- Worm wheel of a robot's hinge. It is fixed to a pin that stands still, and the worm travels round it, 90 degrees each way. Datum: the outer face of the pin's bearing, z = 0.
- Worm: hardened steel, one start, module 0.8, 9.2 mm pitch diameter, 20 degree flanks, 5 degree lead angle, right-handed. Its axis is at z = 6.24, 22.6 mm from the pin's axis.
- Pin: hexagon 5.17 mm across flats up to about z = 8, then an M5 thread from z = 9.5 for a nut.
- Bearing: the inner ring is 7.8 mm across at its face. The housing round it moves with the worm, rises to z = 1.2 and has a 10.4 mm opening.
- Torque: 1.06 N m rated, 1.44 N m peak. Greased, indoors.
- Keep it light. 200 a year.

The centre distance settles the tooth count: 2 x 22.6 - 9.2 = 36 mm pitch diameter, which is 45 teeth of module 0.8. Peak torque puts 1.44/0.018 = 80 N on the teeth. Over a 5 mm face that is about 80/(5 x 0.8 x 0.4) = 50 MPa in bending, modest for phosphor bronze, which also runs well on hardened steel.

The blank is turned, broached with a 5.2 mm hexagon, then hobbed at the worm's lead angle. The hub is 9.5 mm long, so the nut clamps it against the bearing. Its nose is 7.5 mm across and touches the inner ring only. The hub widens to 12 mm at z = 1.7, 0.5 mm above the moving housing.

To save mass, one side is recessed 3 mm deep, leaving a 2 mm web, and six 8 mm holes go through the web. A rim of 1.8 mm stays under the teeth.

The model, in CadQuery:

```python
"""Hinge wheel. Here z = 0 is the middle of the teeth, level with the worm's axis; the bearing's face, the brief's datum, lies at z = -6.24."""

import math
import cadquery as cq

SIDE = 72.4
HALF = SIDE / 2
FOLD = 88
FORK = 24
COVER_T = 2.66
CHEEK_Z = HALF - COVER_T


def ring_of(radius, count, start=0):
    return [(radius * math.cos(math.radians(start + 360 * k / count)), radius * math.sin(math.radians(start + 360 * k / count))) for k in range(count)]


BOSS_Z = 17.2
MODULE, STARTS, WORM_PD, PRESSURE, BACKLASH = 0.8, 1, 9.2, 20, 0.1
LEAD_ANGLE = math.degrees(math.asin(MODULE * STARTS / WORM_PD))
AXIAL_MODULE = MODULE / math.cos(math.radians(LEAD_ANGLE))  # along the worm, and round the wheel
FLANK = math.tan(math.radians(PRESSURE)) * AXIAL_MODULE / MODULE  # slope of the flanks in that section
HINGE_TEETH = 45
PIVOT_BEARING = (6, 12, 4, 0, 0)
MOTOR_RISE = 8.2
CARRIER_T = 3.1
HINGE_Z = CHEEK_Z - CARRIER_T - MOTOR_RISE
HINGE_WHEEL_W, WHEEL_HUB, WHEEL_NOSE, WHEEL_TOP = 5, 12, 7.5, 25.5
WHEEL_HOLES, WHEEL_HOLE, WHEEL_RIM, WHEEL_DISH = ring_of(10.6, 6), 8, 30.4, 3
SPLINE_AF = 5.2


def level(z):
    return cq.Workplane("XY", origin=(0, 0, z))


def profile_shift(teeth):
    """Brings a helical wheel to the size of a straight one."""
    return teeth * (MODULE - AXIAL_MODULE) / (2 * MODULE)


def wheel_outline(teeth, turn, z):
    """Involute teeth, one of them on +X before the turn."""
    pitch, reference, alpha = teeth * MODULE / 2, teeth * AXIAL_MODULE / 2, math.atan(FLANK)
    base, root, tip = reference * math.cos(alpha), pitch - 1.25 * MODULE, pitch + MODULE
    thickness = math.pi * AXIAL_MODULE / 2 + 2 * profile_shift(teeth) * MODULE * FLANK - BACKLASH

    def half_angle(r):
        here = math.acos(min(base / r, 1))
        return math.degrees(thickness / (2 * reference) + FLANK - alpha - math.tan(here) + here)

    outline = level(z)
    for k in range(teeth):
        middle = turn + 360 * k / teeth
        rising = [ring_of(r, 1, middle - half_angle(r))[0] for r in (root, pitch, tip)]
        falling = [ring_of(r, 1, middle + half_angle(r))[0] for r in (tip, pitch, root)]
        outline = outline.lineTo(*rising[0]) if k else outline.moveTo(*rising[0])
        outline = outline.threePointArc(*rising[1:]).lineTo(*falling[0]).threePointArc(*falling[1:])
    return outline.close().val()


def wheel_rim(teeth, width):
    """Right-handed teeth at the worm's lead angle, about z = 0."""
    # A hob that runs straight across cuts no throat. Each wheel is lapped in with its polished worm, 0.04 deep, until they touch along 2 mm:
    # a hinge's rated torque then presses one tooth with 360 MPa, or the two in mesh with 250
    twist = math.degrees(width * math.tan(math.radians(LEAD_ANGLE)) / (teeth * AXIAL_MODULE))
    outlines = [wheel_outline(teeth, way * twist, way * width / 2) for way in (-1, 1)]
    return cq.Workplane(obj=cq.Solid.makeLoft(outlines, True))


WHEEL_SEAT = FORK / 2 + PIVOT_BEARING[2] - HINGE_Z
HINGE_WHEEL_HUB = [(0, WHEEL_SEAT), (WHEEL_NOSE, WHEEL_SEAT), (WHEEL_NOSE, BOSS_Z + 0.5 - HINGE_Z), (WHEEL_HUB, BOSS_Z + 0.5 - HINGE_Z), (WHEEL_HUB, WHEEL_TOP - HINGE_Z), (0, WHEEL_TOP - HINGE_Z)]
SPLINE_TURN = FOLD - 90

dish = level(HINGE_WHEEL_W / 2).circle(WHEEL_RIM / 2).extrude(-WHEEL_DISH)
hub = cq.Workplane("XZ").polyline([(d / 2, z) for d, z in HINGE_WHEEL_HUB]).close().revolve(360, (0, 0, 0), (0, 1, 0))
holes = level(HINGE_WHEEL_W / 2).pushPoints(WHEEL_HOLES).circle(WHEEL_HOLE / 2).extrude(-HINGE_WHEEL_W)
spline = (
    cq.Workplane("XY")
    .transformed(rotate=(0, 0, SPLINE_TURN))
    .polygon(6, SPLINE_AF / math.cos(math.radians(30)))
    .extrude(HINGE_Z, both=True)
)

result = wheel_rim(HINGE_TEETH, HINGE_WHEEL_W).cut(dish).union(hub).cut(holes).cut(spline)
```
